- Outer cover of a small robot's left thigh; it hides two servos and their leads, and takes the knocks when the robot falls sideways.
- Datum: hip axis, at the horn's face; X forward, Y outward, Z up, mm.
- Servo axes at (0, 0) and (-35.8, -22.3) in x and z. The cases are 20 wide and lie from y = 3 to 26. The hip servo's nose points forward, the knee servo's down; each nose ends 9.5 from its axis.
- On each axis the back of the case has a well, 15 across and 1.5 deep, with a hole for a 2.6 mm tapping screw.
- Wires of 1.4 cross the backs of the cases and come in from below.
- A plate joins the servos up to y = 3.
- Room: out to y = 33.
- 20,000 a year.

The cover is a shallow cup round a triangle, 61 × 47 mm, moulded in PC-ABS 1.4 mm thick so that it gives under a knock.

Its face is at y = 29.1. That leaves 1.7 mm over the servos' backs, enough for the 1.4 mm wires. Two bosses, 8.4 mm across, reach into the wells and stand on their floors, which sets the cover's height. The 2.6 mm screws go through them, with heads sunk below the face so that they do not scrape the floor. The bosses have 3.3 mm of room all round in the wells, so it is the screws that locate the cover sideways, to within 0.15 mm in their 2.9 mm holes.

The side wall runs only along the top and the rear. The noses' corners reach more than 13 mm from their axes, outside the cover's 12.5 mm rounding, so a wall there would hit them. Underneath, the gap lets the leads in. The rim stops 0.2 mm short of the plate. Edges are rounded at 2.2 mm, and the wall has 0.6° of draft.

CAD program (build123d, mm):

```python
"""Left thigh cover."""

from functools import cache
from build123d import *

DRAFT = 0.6  # degrees, on walls over 3 high
BIG_CLEAR = 2.9
BIG_HEAD_ROOM = 5.4
CASE_DEPTH = 23
HORN_T = 3
HUB_T = 1.5
CASE_BACK = HORN_T + CASE_DEPTH
KNEE_X, KNEE_Z = -35.8, -22.3  # knee horn in the thigh
THIGH_R = 12.3
COVER_Y = 29.1
COVER_WALL = 1.4
COVER_EDGE = 2.2
COVER_WALL_FRONT, COVER_WALL_BOTTOM, COVER_SEAT = 3.5, -24, 26.6
SUB = Mode.SUBTRACT
PLANES = {"X": Plane.YZ, "Y": Plane.XZ, "Z": Plane.XY}


def outline(*corners):
    """A polygon through (u, v) or (u, v, corner radius)."""
    area = sum(a[0] * b[1] - b[0] * a[1] for a, b in zip(corners, corners[1:] + corners[:1]))
    with BuildSketch() as sketch:
        Polygon(*[c[:2] for c in (corners if area > 0 else corners[::-1])], align=None)
        for u, v, radius in (c for c in corners if len(c) == 3 and c[2]):
            fillet(sketch.vertices().sort_by_distance((u, v, 0))[0], radius)
    return sketch.sketch


def discs(d, spots=((0, 0),)):
    with BuildSketch() as sketch:
        with Locations(*spots):
            Circle(d / 2)
    return sketch.sketch


def prisms(sketch, axis, start, end, draft=0):
    """The sketch drawn out along an axis from start to end, narrowing by the draft."""
    way = -1 if axis == "Y" else 1
    solids = []
    for face in sketch.faces():
        face = face if face.normal_at().Z > 0 else -face
        run = Vector(0, 0, abs(end - start))
        solid = Solid.extrude_taper(face, run, draft) if draft else Solid.extrude(face, run)
        solid = solid if (end - start) * way > 0 else solid.mirror(Plane.XY)
        solids.append(solid.moved(PLANES[axis].offset(start * way).location))
    return solids


def rise(sketch, axis, start, end, draft=0, mode=Mode.ADD):
    """Extrudes a sketch into the piece that is being built."""
    add(prisms(sketch, axis, start, end, draft), mode=mode)


def holes(d, spots, axis, start, end, draft=0):
    rise(discs(d, spots), axis, start, end, draft, SUB)


THIGH_AXES = [(0, 0), (KNEE_X, KNEE_Z)]
COVER_RIM = HORN_T + 0.2


@cache
def thigh_body(inset=0):
    """The thigh cover's skin as a whole cup, or the room that far inside it."""
    with BuildPart() as body:
        with BuildSketch(mode=Mode.PRIVATE) as side:
            Polygon((0, 0), (KNEE_X, 0), (KNEE_X, KNEE_Z), align=None)
            offset(amount=THIGH_R + 0.2 - inset)
        rise(side.sketch, "Y", COVER_RIM, COVER_Y - inset, DRAFT)
        fillet(body.faces().sort_by(Axis.Y)[-1].edges(), COVER_EDGE - inset)
    return body.part.solid()


def thigh_opening():
    """The cover's wall runs along the top and the rear only."""
    return prisms(outline((COVER_WALL_FRONT, 20), (COVER_WALL_FRONT, 0), (KNEE_X, 0), (KNEE_X, COVER_WALL_BOTTOM), (-56, COVER_WALL_BOTTOM), (-56, -42), (20, -42), (20, 20)), "Y", 0, CASE_BACK, DRAFT)


with BuildPart() as cover:
    add(thigh_body())
    add(thigh_body(COVER_WALL), mode=SUB)
    add(thigh_opening(), mode=SUB)
    rise(discs(8.4, THIGH_AXES), "Y", COVER_Y - COVER_WALL, CASE_BACK - HUB_T)  # seats in the servos' idler wells
    holes(BIG_CLEAR, THIGH_AXES, "Y", COVER_RIM, COVER_Y)
    holes(BIG_HEAD_ROOM, THIGH_AXES, "Y", COVER_SEAT, COVER_Y)

result = cover.part
```
